- A drone's arm plugs into the body through two supports. This is the inner one, out of reach once the body is closed.
- The arm is a tube ground to 29.8 mm. It must slide in and out by hand with nothing loosened here.
- Two 3 mm frame plates lie 18 mm above and below the arm's axis, face to axis. Both have 3.4 mm holes 19.5 mm to either side of the axis, in line with each other.
- The outer support is 53 mm further out; the rotors pull up with 90 N, 359 mm beyond that.
- The two supports must line up although the plates' holes have play.
- Needed: 240 a year.

The lever puts 90 × 359 / 53 = 610 N on this support. A bore 8 mm long carries that at 2.6 MPa, so the piece can be a thin slice of 6061, milled to 48 × 36 × 8 mm.

A split clamp would hold the tube tighter, but someone would have to reach it each time an arm comes off. So the bore is plain and closed, at 29.9 mm. The 0.1 mm of play lets the tube slide, and a 0.5 mm chamfer on the outer side catches its end.

Two 3.4 mm holes run the full height for M3 through-bolts, with at least 2.3 mm of metal round each. The bolts are tightened with the arm in place, so the bush settles in line with the outer support before it is fixed. It is anodised for outdoor use.

CAD program (build123d, mm):

```python
"""Root bush."""

from functools import cache
from build123d import *

BOTH = (1, -1)
CLEAR = {2.2: 2.6, 2.5: 2.9, 2.9: 3.4, 3: 3.4, 4: 4.5, 5: 5.5}
LEAD_IN = 0.5
PIN_D = 3
FRAME_GAP = 36
BOLT_V, SLIT = 19.5, 1.5
SOCKET_W = 48
ROOT_D = 29.8
ROOT_BUSH_L = 8
ROOT_BUSH_PLAY = 0.1
NOTCH_W, NOTCH_H = 14, 7  # only for a pinned collar
X = Vector(1, 0, 0)
Z = Vector(0, 0, 1)
HANG = (Align.CENTER, Align.CENTER, Align.MAX)
CUT = Mode.SUBTRACT


def seat(point, normal=Z):
    """The mouth of a hole, or the seat of a screw's head, with z out of the face."""
    return Plane(point, z_dir=normal).location


def drill(d, depth, *seats):
    with Locations(*seats):
        Cylinder(d / 2, depth, align=HANG, mode=CUT)


def lead_in(d, *seats):
    with Locations(*seats):
        Cone(d / 2, d / 2 + LEAD_IN, LEAD_IN, align=HANG, mode=CUT)


def block(x0, x1, y0, y1, z0, z1, radius=0, mode=Mode.ADD):
    """A box between its limits, its upright edges rounded."""
    with BuildSketch(Plane.XY.offset(min(z0, z1))) as plan:
        with Locations(((x0 + x1) / 2, (y0 + y1) / 2)):
            RectangleRounded(abs(x1 - x0), abs(y1 - y0), radius) if radius else Rectangle(abs(x1 - x0), abs(y1 - y0))
    extrude(plan.sketch, abs(z1 - z0), mode=mode)


def tube_collar(bore, width, height, length, bolt, pinned=False, slit=True):
    """A collar round the x axis. If it is slit, the bolt on +y draws it shut; if pinned, it has a notch above and below, and a pin hole in the upper one. The root bush is neither."""
    with BuildPart() as clamp:
        with BuildSketch(Plane.YZ):
            RectangleRounded(width, height, 0.8)
            Circle(bore / 2, mode=CUT)
            if pinned:
                with GridLocations(0, height, 1, 2):
                    RectangleRounded(NOTCH_W, 2 * NOTCH_H, 3.5, mode=CUT)
        extrude(amount=length / 2, both=True)
        lead_in(bore, seat(X * length / 2, X))
        drill(CLEAR[3], height, *[seat((0, side * bolt, height / 2)) for side in BOTH])
        if pinned:
            drill(PIN_D, height / 2, seat(Z * height / 2))
        if slit:
            block(-length, length, 0, width, -SLIT / 2, SLIT / 2, mode=CUT)
    return clamp.part


@cache
def make_root_bush():
    """The arm's inner bearing: a plain bore that lets the tube slide out. Its bolts are tightened with the arm in place"""
    return tube_collar(ROOT_D + ROOT_BUSH_PLAY, SOCKET_W, FRAME_GAP, ROOT_BUSH_L, BOLT_V, slit=False)


result = make_root_bush()
```
